Inside a transformer cabinet, the core and coils stand on two bearers that run from front to rear. Design one that suits either side. Its datum is the middle of its top face, at the cabinet's mid-depth and 145 mm above the floor.

- Two rubber pads, 70 mm across and 50 mm deep, lie 67 mm forward and 157 mm back. Each brings 1,055 N and an M12 bolt, whose nut goes on from below.
- A side wall stands 55 mm to one side. A floor screen, with a lip 20 mm high, ends 55 mm to the other.
- Front and rear rails support the ends. Their shelves are 43 mm down and reach from 218 to 241 mm out, where an upright web begins with a 2 mm inside radius. An upper flange lies 1 mm above the datum.
- A ground bar needs M8 bolts 119 and 205 mm forward, and an earth path into the frame.
- Dry indoor use; 1,200 a year.

I use a channel with its open side down, bent from 5 mm S235. The flat top takes the pads, and the nuts are reached from beneath.

- **Width, 110 mm:** it fills the space between wall and floor screen, so both flanges lie against something they can be welded to. Between the bends 90 mm stays flat, enough for the 70 mm pads.
- **Depth, 43 mm:** the flanges stand on the rails' shelves.
- **Length, 477 mm:** each end stops 2.5 mm from a rail's web, clear of its bend.
- **Strength:** suppose the rails alone carry it. The front one then takes about 850 N, 161 mm from the front pad's bolt. With a section modulus of about 4,600 mm³ at the bolt hole, the stress is 850 × 161 / 4,600 = 30 MPa.

The holes are 13.5 mm for M12 and 9 mm for M8. Powder coat protects the steel but insulates, so it is masked under the ground bar.

CAD program (CadQuery, mm):

```python
"""Bearer. Origin: the middle of the top face."""

import cadquery as cq

DEPTH = 490
FRAME_T = 2
PLATE_T = 5
CORNER_GAP = 0.5  # between flanges that meet
BEARER_W, BEARER_H = 110, 43
GROUND_Y, GROUND_BOLT_PITCH = -162, 86  # either bearer takes the ground bar, to suit the side of the conduit
FLOOR_D = DEPTH - 2 * (3 * FRAME_T + CORNER_GAP)  # clear of the rails' bends
STACK = 130
CORE_Y = 45  # set back, to leave room for the cables in front
LINER_T = 2
FLANGE_HOLE_OUT = 45
CLAMP_Y = STACK / 2 + LINER_T  # the back of the web, from the core's middle plane
MOUNT_Y = CLAMP_Y + FLANGE_HOLE_OUT
CLEARANCE = {6: 6.6, 8: 9, 10: 11, 12: 13.5}


def rounded_bar(width, height, radius):
    """A bar along y that stands on the flanges' ends, with its upper long edges rounded."""
    return (
        cq.Workplane("XY", origin=(0, 0, -BEARER_H))
        .box(width, FLOOR_D, height, centered=(True, True, False))
        .edges("|Y and >Z")
        .fillet(radius)
    )


bearer = rounded_bar(BEARER_W, BEARER_H, 2 * PLATE_T).cut(
    rounded_bar(BEARER_W - 2 * PLATE_T, BEARER_H - PLATE_T, PLATE_T)
)
bearer = (
    bearer.faces(">Z")
    .workplane(origin=(0, 0, 0))
    .pushPoints([(0, CORE_Y - MOUNT_Y), (0, CORE_Y + MOUNT_Y)])
    .hole(CLEARANCE[12])
    .faces(">Z")
    .workplane(origin=(0, 0, 0))
    .pushPoints([(0, GROUND_Y - GROUND_BOLT_PITCH / 2), (0, GROUND_Y + GROUND_BOLT_PITCH / 2)])
    .hole(CLEARANCE[8])
)

result = bearer
```
